- This piece joins a robot finger to the palm: the finger bends at its far end, and the whole piece turns sideways at its near end. One design must serve all four fingers, 160 a year.
- Datum: sideways axis along y, toward the back of the hand, with y 0 at the knuckle axis; finger along z.
- Supports at y −7.5 and 12.1 hold 3 mm pins in bushes (4 mm outside, 2 mm long, 0.4 mm flange).
- Knuckle axis at z 14, along x: a tongue 13.4 mm wide with 0.4 mm bush flanges, on two 3 mm pins with a 2.3 mm press length.
- A 2.5 mm link dowel crosses at y −3.9, z 11.75. A 2 mm dowel at y 5.7, z 10 is pressed into the tongue from the side, after this piece is on.
- Spread links, on the palm side, take 2 mm studs 4.5, 13 or 16 mm from the sideways axis toward the wrist. The middle finger doesn't spread: a 2 mm dowel through its 13 mm hole locks it to the palm frame.
- The knuckle pins pull with 510 N along the finger; the link dowel pushes back with 220 N.
- Width: 21 mm at most.

Two axes at right angles, 14 mm apart, must stay true under 510 N, so I mill the base from one block of 7075 aluminium.

It is a small open frame. Two cheeks, 2.3 mm thick and 14.4 mm apart, hold the knuckle pins. The pins are stubs, loaded about 1.2 mm inside the cheek, and the hole's lead-in leaves them 2 mm of seat. At 255 N each, the pressure at the hole's inner edge is 255 × (6 × 1.2 + 4 × 2) / (3 × 2²) = 323 MPa; 7075-T6 yields at about 500 MPa. Two walls, 2.5 mm in front and 2 mm behind, carry the bushes of the sideways axis. They stand as far apart as the supports allow, which keeps the bush loads low. The middle is open for the push rod and the finger's wires, with 2.5 mm corners that a small cutter can reach.

The front wall runs on as a lever with holes at all three radii, so the same piece suits every finger; each uses only the holes it needs.

A 2.4 mm hole through both cheeks lines up with the tongue's 2 mm dowel when the finger is straight, so the dowel can be pressed in last.

The model, in OpenSCAD:

```openscad
// Finger base.

$fn = 96;
eps = 0.01;

END_PLAY = 0.1;
LEAD_IN = 0.3;
CORNER = 1.7;  // what a 1/8 inch cutter leaves
CLEARANCE = 2.4;
PIN_D = 3;
BUSH_D = 4;
BUSH_FLANGE_T = 0.4;
DOWEL_SEAT = 2;
ANCHOR_SEAT = 2.5;
CHEEK = 2.3;
WIDE_TONGUE = 13.4;
WIDE_GAP = WIDE_TONGUE + 2 * (BUSH_FLANGE_T + END_PLAY);
WIDE_FORK = WIDE_GAP + 2 * CHEEK;
ANCHOR = [4.5, 210];
CRANK = [7, -35];
KNUCKLE = 14;
BASE_FRONT = [-7, -4.5];
BASE_BACK = [9.6, 11.6];
BASE_CHEEK_R = 8;
BASE_BAND = [2, 6];
LUG_R = 4.5;
// holes in the spread lever
RING_LINK_ARM = 4.5;
LITTLE_ARM = 13;
LONG_ARM = 16;
FAR = 120;

low = BASE_BAND[0];
high = BASE_BAND[1];

// Extrudes a profile drawn in (y, z), centred on x = 0.
module along_x(width)
    rotate([90, 0, 90])
        linear_extrude(width, center = true) children();

// Extrudes a profile drawn in (x, z) between two y values.
module along_y(span)
    translate([0, span[1], 0])
        rotate([90, 0, 0])
            linear_extrude(span[1] - span[0]) children();

// A hole up from z = 0, with its lead-in chamfer.
module bore(d, depth, lead = 0) {
    translate([0, 0, -eps]) cylinder(h = depth + eps, d = d);
    if (lead > 0)
        translate([0, 0, -eps])
            cylinder(h = lead + eps, r1 = d / 2 + lead + eps, r2 = d / 2);
}

module pin_seats(width, z)
    for (s = [-1, 1])
        translate([s * width / 2, 0, z])
            rotate([0, -s * 90, 0])
                bore(PIN_D, width / 2, LEAD_IN);

module cross_hole(pin, z, d)
    along_x(WIDE_FORK + 2 * eps)
        translate([pin[0] * cos(pin[1]), z + pin[0] * sin(pin[1])])
            circle(d = d);

module side_profile() {
    translate([BASE_FRONT[0], low])
        square([BASE_BACK[1] - BASE_FRONT[0], high - low]);
    hull() {
        translate([0, KNUCKLE]) circle(BASE_CHEEK_R);
        polygon([[BASE_FRONT[0], high], [BASE_BACK[1], high], [0, KNUCKLE]]);
    }
}

module fork()
    difference() {
        along_x(WIDE_FORK) side_profile();
        translate([-WIDE_GAP / 2, -FAR, high])
            cube([WIDE_GAP, 2 * FAR, FAR]);
        translate([0, 0, low - eps])
            linear_extrude(high - low + 2 * eps)
                offset(r = 2.5) offset(delta = -2.5)
                    translate([-WIDE_GAP / 2, BASE_FRONT[1]])
                        square([WIDE_GAP, BASE_BACK[0] - BASE_FRONT[1]]);
    }

// End wall with its lug, filleted where the lug meets the band.
module wall_profile()
    offset(r = -CORNER) offset(delta = CORNER) {
        circle(LUG_R);
        translate([-LUG_R, 0]) square([2 * LUG_R, high]);
        translate([-WIDE_GAP / 2, low]) square([WIDE_GAP, high - low]);
    }

difference() {
    union() {
        fork();
        for (wall = [BASE_FRONT, BASE_BACK])
            along_y(wall) wall_profile();
        // spread lever
        along_y(BASE_FRONT)
            hull() {
                circle(LUG_R - 0.5);
                translate([0, -LONG_ARM]) circle(2.5);
            }
    }
    translate([0, BASE_FRONT[0], 0])
        rotate([-90, 0, 0]) bore(BUSH_D, 5, LEAD_IN);
    translate([0, BASE_BACK[1], 0])
        rotate([90, 0, 0]) bore(BUSH_D, 5, LEAD_IN);
    for (arm = [RING_LINK_ARM, LITTLE_ARM, LONG_ARM])
        translate([0, BASE_FRONT[0], -arm])
            rotate([-90, 0, 0]) bore(DOWEL_SEAT, 5);
    pin_seats(WIDE_FORK, KNUCKLE);
    cross_hole(ANCHOR, KNUCKLE, ANCHOR_SEAT);
    cross_hole(CRANK, KNUCKLE, CLEARANCE);  // the crank dowel is pressed in through here
}
```
